Someone will lean on the cable connector of this robot polishing head, so the piece that carries it must take 200 N straight down at the connector.

All positions are from the motor axis, with +x toward the connector. The piece lies between a 63 mm round body below and a 103 mm flange above. The flange's 28 mm pilot passes through it, as do four M4 screws at 18 mm radius, 45 degrees off x. A 3 mm dowel at x = -23 locates body and flange to it. Two of the robot's M8 bolts, at 40 mm radius and ±30 degrees, pass through as well.

The connector stands upright at x = 97.6. Its neck is 18.6 mm across. Its 26 mm square flange bears from below, with M3 screws on a 21 mm square. A 28 x 50 mm label goes on top at x = 66. Stay within x = 130. Wet shop; 400 a year.

The job is a flat cantilever with accurate holes, so I mill it from 6061-T6: holes and outline from one side, then turned over and faced to 5 mm, and anodised.

The weakest section crosses the two 9 mm bolt holes. There, 56 - 18 = 38 mm of width remains. The push gives 200 × 63 / (38 × 5² / 6) = 80 MPa, about a third of the alloy's yield.

The body end follows the 63 mm circle. From there the plate runs 56 mm wide to x = 116.5, which backs the whole connector flange and gives the label a flat seat. The dowel is pressed in here and slides in both neighbours. The M3 holes are threaded through the full 5 mm. Edges are broken 0.4 mm and the tip's corners rounded to 5 mm for hands.

The part in build123d (millimetres):

```python
"""Connection plate."""

import math
from build123d import *

EDGE = 0.4  # broken edges and lead-ins
PRESS = 0.02  # interference of the dowel
CLEAR = {2: 2.2, 2.5: 2.9, 3: 3.4, 4: 4.5, 8: 9}  # clearance holes
BARREL_D = 63
PILOT_D = 28
BODY_SCREW_R = 18
BODY_SCREW_ANGLES = range(45, 360, 90)
DOWEL_D = 3
DOWEL_X = -23
PLATE_T, PLATE_W, PLATE_TIP, PLATE_CORNER = 5, 56, 116.5, 5
CONNECTOR_X = 97.6
CONNECTOR_HOLE = 19
CONNECTOR_SCREW_PITCH = 21
BOLT_CIRCLE, BOLT_ANGLES = 80, range(30, 360, 60)
CONNECTOR_SCREWS = [(x * CONNECTOR_SCREW_PITCH / 2, y * CONNECTOR_SCREW_PITCH / 2) for x in (-1, 1) for y in (-1, 1)]


def polar(radius, angle):
    return radius * math.cos(math.radians(angle)), radius * math.sin(math.radians(angle))


def circle_of(radius, angles, *z):
    return [(*polar(radius, angle), *z) for angle in angles]


def plate_outline():
    with BuildSketch() as outline:
        Circle(BARREL_D / 2)
        Rectangle(PLATE_TIP, PLATE_W, align=(Align.MIN, Align.CENTER))
        fillet(outline.vertices().filter_by_position(Axis.X, 1, PLATE_TIP + 1), PLATE_CORNER)
    return outline.sketch


with BuildPart() as plate:
    extrude(plate_outline(), PLATE_T)
    Hole(PILOT_D / 2)
    with Locations((CONNECTOR_X, 0)):
        Hole(CONNECTOR_HOLE / 2)
    chamfer(plate.edges().group_by(Axis.Z)[0] + plate.edges().group_by(Axis.Z)[-1], EDGE)
    with Locations(circle_of(BOLT_CIRCLE / 2, (BOLT_ANGLES[0], BOLT_ANGLES[-1]))):
        Hole(CLEAR[8] / 2)
    with Locations(circle_of(BODY_SCREW_R, BODY_SCREW_ANGLES)):
        Hole(CLEAR[4] / 2)
    with Locations((DOWEL_X, 0)):
        Hole((DOWEL_D - PRESS) / 2)
    with Locations([(CONNECTOR_X + x, y) for x, y in CONNECTOR_SCREWS]):
        Hole(1.5)  # M3

result = plate.part
```
